One wheel of a ceiling vehicle is driven, and this part brings the torque to it. Distances run outward from the rail's middle. The wheel's hub has a 20 mm bore from 19 to 50 mm and is drawn against the inner bearing from its free side. Two bearings, bore 20 and inner ring 27 mm outside, sit at 50 to 62 and 74 to 86 mm. A reducer with a 20 mm hollow shaft occupies 92 to 162 mm. Hub and reducer have keyways for 6 mm keys. The wheel carries 0.61 kN at 25 mm and takes up to 16 N m. The air is clean and dry, and 60 are made each year.

Every neighbour has a 20 mm bore, so the axle is a 20 mm bar with one collar. It is turned from both ends in 303 stainless, which cuts freely and needs no coating in a clean room; the long end runs on a centre.

The collar is 25 mm across and fills the 12 mm between the bearings. It spaces the inner rings and stays below their 27 mm outside, so it cannot rub on the seals.

The wheel overhangs the inner bearing's middle by 31 mm: 606 N × 31 mm = 18.8 N m, or 24 MPa in a 20 mm section.

A 20 mm keyway serves the wheel and a 32 mm one the reducer, centred in it at 127 mm. At 16 N m the short key presses on the hub with about 46 MPa. The inner end stops 0.5 mm inside the hub's face, so an M6 screw and washer clamp the hub and not the axle.

The model, in FreeCAD:

```python
"""Drive axle."""

import FreeCAD as App
import Part
from FreeCAD import Vector

PITCH = {3: 0.5, 4: 0.7, 5: 0.8, 6: 1, 8: 1.25, 10: 1.5, 12: 1.75}  # ISO 261 coarse threads
LEAD_IN = 0.5
KEY_W = 6
KEY_SEAT = 6.5
KEY_SHORT = 20
KEY_LONG = 32
SHAFT_D = 20
WHEEL_X = 11
HUB_SINK = 8
CHEEK_X = 46
CHEEK_T = 40
CHEEK_LIP = 4
CHEEK_OUT = CHEEK_X + CHEEK_T
AXLE_BEARING = (20, 27, 42, 12)  # 6004: bore, inner ring, outside, width
AXLE_SEATS = (CHEEK_X + CHEEK_LIP, CHEEK_OUT - AXLE_BEARING[3])
AXLE_START, WHEEL_KEY, DRIVE_KEY, DRIVE_END = WHEEL_X + HUB_SINK + 0.5, 36, 127, 152
Z = Vector(0, 0, 1)


def holes(d, points, way, depth):
    """Holes into the face that looks along way."""
    return [Part.makeCylinder(d / 2, depth, p, way * -1) for p in points]


def blind_threads(size, points, way, depth):
    return holes(size, points, way, depth) + holes(size - PITCH[size], points, way, depth + 3 * PITCH[size])


def turned(corners):
    """A body about z from the corners (r, z) of its half section."""
    points = [Vector(r, 0, z) for r, z in corners]
    face = Part.Face(Part.makePolygon(points + points[:1]))
    return face.revolve(Vector(0, 0, 0), Z, 360)


def key_seat(middle, length):
    """A closed keyway in a shaft along z, open toward +x."""
    r = KEY_W / 2
    low, high = middle - length / 2, middle + length / 2
    a = Vector(KEY_SEAT, -r, low + r)
    b = Vector(KEY_SEAT, r, low + r)
    c = Vector(KEY_SEAT, r, high - r)
    d = Vector(KEY_SEAT, -r, high - r)
    slot = Part.Wire([
        Part.Arc(a, Vector(KEY_SEAT, 0, low), b).toShape(),
        Part.LineSegment(b, c).toShape(),
        Part.Arc(c, Vector(KEY_SEAT, 0, high), d).toShape(),
        Part.LineSegment(d, a).toShape(),
    ])
    return Part.Face(slot).extrude(Vector(SHAFT_D - KEY_SEAT, 0, 0))


end = DRIVE_END
keys = [(WHEEL_KEY, KEY_SHORT), (DRIVE_KEY, KEY_LONG)]

r, c = SHAFT_D / 2, LEAD_IN
inner, outer = AXLE_SEATS[0] + AXLE_BEARING[3], AXLE_SEATS[1]
shaft = turned([(0, AXLE_START), (r - c, AXLE_START), (r, AXLE_START + c), (r, inner), (12.5, inner), (12.5, outer), (r, outer), (r, end - c), (r - c, end), (0, end)])
for hole in blind_threads(6, [Vector(0, 0, AXLE_START)], Z * -1, 14):
    shaft = shaft.cut(hole)
for middle, length in keys:
    shaft = shaft.cut(key_seat(middle, length))

result = shaft
Part.show(result)
```
